Design a front plate that gives a trolley's storage bin a neat, wipeable face.

The bin's front wall is powder-coated steel sheet. Measured from the bin's underside and centre line, the wall is flat from 3 to 98 mm up and out to 206 mm on each side, where the corners are open. There are no holes in it, and none may be added, because screw ends inside would catch hands.

The plate carries no load beyond knees, wiping and the odd bump from a bed. It should match the bin's light grey. Make 120 a year.

With no holes allowed, the plate has to be bonded, so I want it light and flat, with a large back face. ABS sheet 2 mm thick does that: the plate weighs about 50 g and needs hardly any hold from the adhesive. Grey sheet is coloured right through, so it needs no paint and a scratch does not show another colour.

I cut it on a CNC router, which needs no special tool for a rectangle at this volume. A laser would melt and char the edge, and ABS gives off toxic fumes under it, hydrogen cyanide among them.

It measures 396 × 64 mm. That leaves about 8 mm to each open corner, so the whole back bears on flat steel and no edge sticks out where a sleeve could lift it. It sits from 10 to 74 mm up, clear of the bend below. The corners have a 4 mm radius, because a sharp corner is where a bonded plate starts to peel.

The part in build123d (millimetres):

```python
"""Bin fascia, lying on its back: x runs along the bin's front, y up it and z out of it.
The origin is the middle of the back face, on the bin's centre line and 42 mm above its underside."""

import math
from build123d import *

UP = (0, 0, 1)


def outline(corners, inset=0, shrink=0):
    """An anticlockwise polygon of (x, y, radius) corners. Its sides move in by inset (one for all, or one for the
    side after each corner), and its radii follow by shrink."""
    count = len(corners)
    insets = inset if isinstance(inset, list) else [inset] * count
    points = [Vector(*c[:2]) for c in corners]
    ways = [(points[(k + 1) % count] - points[k]).normalized() for k in range(count)]
    turns = []
    for k, (p, corner) in enumerate(zip(points, corners)):
        a, b = ways[k - 1], ways[k]
        sine = a.cross(b).Z
        p = p + (b * insets[k - 1] - a * insets[k]) / sine
        half = abs(math.atan2(sine, a.dot(b))) / 2
        radius = max(corner[2] - math.copysign(1, sine) * shrink, 0.5) if corner[2] else 0
        leg, bulge = radius * math.tan(half), radius / math.cos(half) - radius
        turns.append((p - a * leg, p + (b - a).normalized() * bulge, p + b * leg))
    edges = []
    for arc, following, corner in zip(turns, turns[1:] + turns, corners):
        edges += [Edge.make_three_point_arc(*arc)] if corner[2] else []
        edges.append(Edge.make_line(arc[2], following[0]))
    return Wire(edges)


def plate(corners, thickness, mode=Mode.ADD):
    """Sketches an outline and extrudes it in the part being built."""
    with BuildSketch() as shape:
        add(Face(outline(corners)))
    extrude(shape.sketch, thickness, dir=UP, mode=mode)


def oblong(length, width, radius, x=0, y=0):
    return [(x + i * length / 2, y + j * width / 2, radius) for i, j in ((-1, -1), (1, -1), (1, 1), (-1, 1))]


FASCIA = (396, 64, 2)

with BuildPart() as fascia:
    plate(oblong(*FASCIA[:2], 4), FASCIA[2])

result = fascia.part
```
